A robot's cast base is open underneath, and a flat steel cover 322 mm across closes it; this part keeps dust and splashes (IP54) out of the joint. Measured from the base's centre, the opening is 284 mm across and the machined recess for the cover 324 mm, and six M5 screws on a 304 mm circle clamp the cover through steel distance rings, 8 mm outside and 2 mm high, which set the gap. The casting may be slightly oily, the joint is opened only for service, and we need 300 a year.

The steel rings fix the closed gap at 2 mm, so the seal must be soft enough for six M5 screws to close it all round. Closed-cell NBR sponge, 3 mm thick, is squeezed by a third; it stands oil and doesn't soak up water.

The ring uses the whole land: 322 mm outside, like the cover, and 284 mm inside, like the opening. Six 8 mm holes let the distance rings through, so the screws clamp steel on steel and don't crush the sponge. They leave 6 mm of sponge inside each hole and 5 mm outside, so the seal runs unbroken past every screw.

A steel-rule die cuts outline, opening and holes in one stroke, and is cheap enough for 300 pieces a year.

CAD program (build123d, mm):

```python
"""Floor gasket."""

import math
from collections import namedtuple
from build123d import *

Seat = namedtuple("Seat", "d mouth floor")  # a machined bore, and the levels at which it starts and ends
Tap = namedtuple("Tap", "d mouth depth spots")  # tapped holes; a positive depth runs toward +z


def polar(r, angle, centre=(0, 0)):
    return centre[0] + r * math.cos(math.radians(angle)), centre[1] + r * math.sin(math.radians(angle))


def ring_of(r, count, start=0, centre=(0, 0)):
    return [polar(r, start + 360 * k / count, centre) for k in range(count)]


RELIEF_HEIGHT = 5
FLOOR_OPENING, FLOOR_SEAT = 284, Seat(324, RELIEF_HEIGHT, 8)
FLOOR_TAP = Tap(5, FLOOR_SEAT.floor, 10, ring_of(152, 6))
FLOOR_COVER_D = 322
GASKET_THICK = 3
LIMITER = (8, 5.3)

with BuildPart() as gasket:
    with BuildSketch():
        Circle(FLOOR_COVER_D / 2)
        Circle(FLOOR_OPENING / 2, mode=Mode.SUBTRACT)
        with Locations(*FLOOR_TAP.spots):
            Circle(LIMITER[0] / 2, mode=Mode.SUBTRACT)
    extrude(amount=GASKET_THICK)

result = gasket.part
```
